This gear takes drive from a pool robot's track pulley down to a floor brush, in water that carries sand. Distances are outward from the chassis flank.

- It turns on a fixed stud, 10 mm at its root and tapering by 0.6 degrees a side, between the flank and a cover at 38 mm.
- Pulley, 50 mm above: module 2.5, 16 teeth, 20 degree involute, teeth from 11.5 to 37 mm.
- Brush pinion, 39 mm below: module 2, 13 teeth, profile shift +0.3, teeth from 0.5 to 9.8 mm.
- The pulley turns at 100 rpm and the brush must turn at 133 rpm, the same way.
- If the brush jams, the pulley can deliver 5 N m until the motor is cut off.
- No lubricant but water. 60,000 a year.

The centre distances and the speed fix the teeth: 24 of module 2.5 against the pulley, 26 of module 2 against the pinion, and 16/24 × 26/13 = 1.33. The small stage has a shift of −0.3 to match the pinion's.

Acetal runs on a plastic stud with water alone, and injection moulding makes both stages at once, parted between them. Thinned teeth leave 0.3 mm backlash in each mesh for sand, and the draft of both gears' teeth brings it to about 0.55 mm.

A jam puts 7.5 N m on the gear, or 288 N at the small stage's 26 mm pitch radius. With sharp roots, the small teeth would be 2.8 mm thick there, 4.1 mm below the line of a load at the tip. Over 8.8 mm of face, that is 6 × 288 × 4.1 / (8.8 × 2.8²), or about 100 MPa, and acetal yields at about 65 MPa. So the roots of both stages are rounded to 0.5 mm, which stays below the reach of the mating tips. The small teeth's weakest section is then 3.1 mm thick and 4.0 mm below the load, and sees 6 × 288 × 4.0 / (8.8 × 3.1²), or about 82 MPa.

That is still past yield, however quickly the motor is cut off. The control board's designer is therefore asked to limit the motor's current to its rated 1.8 A, which gives 2.5 N m at the pulley and halves the stress to about 41 MPa. Without that limit, a jam can strip the gear.

Pockets from both sides leave a 3 mm web and rims of about 2.4 mm; eight spokes stiffen the large stage. The 37 mm hub leaves 0.5 mm at each end and keeps the gear from tilting.

The part in CadQuery (millimetres):

```python
"""Compound gear; z runs outward from the robot's middle, and the chassis flank lies at z = 148."""

import math
import cadquery as cq

DRAFT = 1
FINE = 0.6  # draft of bosses, bores and teeth
PLAY = 0.3  # moulded running fits, on the diameter
TUB_Y = 148
STUD_D = 10
PLATE_Y = 186  # inner face of the cover
MODULE = 2.5
BIG_TEETH = 24
MODULE_2 = 2
SMALL_TEETH = 26
SHIFT = 0.3
BACKLASH = 0.3
ROOT_R = 0.5  # radius in the tooth roots, below the reach of the mating tips
STAGE_Y, MID_Y = 159, 171  # between the two stages; outer end of the large stage
HUB_IN, HUB_OUT = TUB_Y + 0.5, PLATE_Y - 0.5


def slope(degrees):
    return math.tan(math.radians(degrees))


def polar(r, degrees):
    return r * math.cos(math.radians(degrees)), r * math.sin(math.radians(degrees))


def turned(profile):
    """A body of revolution about z through (radius, z)."""
    return cq.Workplane("XZ").polyline(profile).close().revolve(360, (0, 0, 0), (0, 1, 0))


def gear_outline(module, teeth, z, shift=0, inset=0):
    """Involute teeth of 20 degrees with rounded roots, the first on +x."""
    pitch, alpha = module * teeth / 2, math.radians(20)
    base, tip, root = pitch * math.cos(alpha), pitch + module * (1 + shift) - inset, pitch - module * (1.25 - shift) - inset
    half = (module * (math.pi / 2 + 2 * shift * math.tan(alpha)) - BACKLASH / 2) / (2 * pitch) + math.tan(alpha) - alpha - inset / base
    middle_r = (root + tip) / 2

    def flank(r, middle, hand):
        roll = math.acos(min(base / r, 1))
        return polar(r, middle + hand * math.degrees(half - math.tan(roll) + roll))

    path = cq.Workplane("XY", origin=(0, 0, z)).moveTo(*flank(root, 0, -1))
    for k in range(teeth):
        a, b = 360 * k / teeth, 360 * (k + 1) / teeth
        path = (
            path.threePointArc(flank(middle_r, a, -1), flank(tip, a, -1))
            .lineTo(*flank(tip, a, 1))
            .threePointArc(flank(middle_r, a, 1), flank(root, a, 1))
        )
        if k < teeth - 1:
            path = path.lineTo(*flank(root, b, -1))
    wire = path.close().val()
    return wire.fillet2D(ROOT_R, [v for v in wire.Vertices() if math.hypot(v.X, v.Y) < root + 0.01])


def gear(module, teeth, z0, z1, shift=0):
    outlines = [gear_outline(module, teeth, z0, shift), gear_outline(module, teeth, z1, shift, abs(z1 - z0) * slope(FINE))]
    return cq.Workplane(obj=cq.Solid.makeLoft(outlines, True))


def ring_pocket(r0, r1, mouth, floor):
    lean = abs(mouth - floor) * slope(DRAFT)
    return turned([(r0, mouth), (r1, mouth), (r1 - lean, floor), (r0 + lean, floor)])


def hub(outer, z0, waist, z1):
    """A round boss that is drafted both ways from its waist."""
    low, high = (waist - z0) * slope(FINE), (z1 - waist) * slope(FINE)
    return turned([(0, z0), (outer / 2 - low, z0), (outer / 2, waist), (outer / 2 - high, z1), (0, z1)])


def stud_bore():
    """Follows the taper of a chassis stud."""
    return (
        cq.Workplane("XY", origin=(0, 0, TUB_Y - 1))
        .circle((STUD_D + PLAY) / 2)
        .extrude(PLATE_Y - TUB_Y + 1, taper=FINE)
    )


spokes = (
    cq.Workplane("XY", origin=(0, 0, STAGE_Y))
    .polarArray(15.5, 0, 360, 8)
    .rect(21, 2)
    .extrude(MID_Y - 1 - STAGE_Y, taper=FINE)
)

result = (
    gear(MODULE, BIG_TEETH, STAGE_Y, MID_Y)
    .union(gear(MODULE_2, SMALL_TEETH, STAGE_Y, HUB_IN + 0.5, -SHIFT))
    .cut(ring_pocket(7, 24.5, MID_Y + 1, STAGE_Y + 2.5).cut(spokes))
    .cut(ring_pocket(7, 20.5, HUB_IN, STAGE_Y - 0.5))
    .union(hub(16, HUB_IN, STAGE_Y, HUB_OUT))
    .cut(stud_bore())
)
```
